A panning camera head stands on a robot's 1 mm stainless cover, which is too limp to carry it alone. Stiffen the cover from below.

Datum: the point on the centreline under the head's turning axis. The head's base is held by two M3 screws from below, both level with the datum fore and aft, one 22 mm to the left and one 2 mm to the right. The cover is flat from 42 mm behind the datum to 17 mm ahead, where a slot begins. It rests on side walls whose inner faces are 71 mm to each side. Below it there is 10 mm free.

The head with its servo weighs about 0.25 kg, and the servo can jerk it with 0.9 N m. Five robots a year, one piece each.

The jerk is the larger load: 0.9 N m on screws 24 mm apart makes 37.5 N at each, in the plane of the sheet, and the head's sway bends the cover between its walls.

A flat plate of 2 mm aluminium 5052, bonded under the cover, makes 3 mm of metal where there was 1. It is 136 mm wide, so it ends 3 mm short of each wall and leaves only that strip of bare cover. Fore and aft it measures 54 mm, from 40 behind the datum to 14 ahead, which fills the flat field and stays clear of bend and slot.

Two 3.4 mm holes pass the screws. The corners have 4 mm radii, so no sharp point starts the bond peeling. The outline and holes are laser-cut together, and nothing is bent.

The part in CadQuery (millimetres):

```python
"""Doubler. x points forward, y to the left, and z up from the plate's underside; the brief's datum lies at x = -75, y = 0."""

import cadquery as cq

CLEAR = {2: 2.4, 3: 3.4, 4: 4.5, 8: 8.5}
DOUBLER, DOUBLER_X = (54, 136, 2), -88
HEAD_X = -75
BASE_SCREW_Y = 12
SERVO_OFFSET = 10
SIDES = (-1, 1)

BASE_SCREWS = [(HEAD_X, SERVO_OFFSET + s * BASE_SCREW_Y) for s in SIDES]

doubler = (
    cq.Workplane("XY")
    .box(*DOUBLER, centered=(True, True, False))
    .edges("|Z")
    .fillet(4)
    .translate((DOUBLER_X, 0, 0))
)
screw_holes = (
    cq.Workplane("XY")
    .pushPoints(BASE_SCREWS)
    .circle(CLEAR[3] / 2)
    .extrude(DOUBLER[2])
)

result = doubler.cut(screw_holes)
```
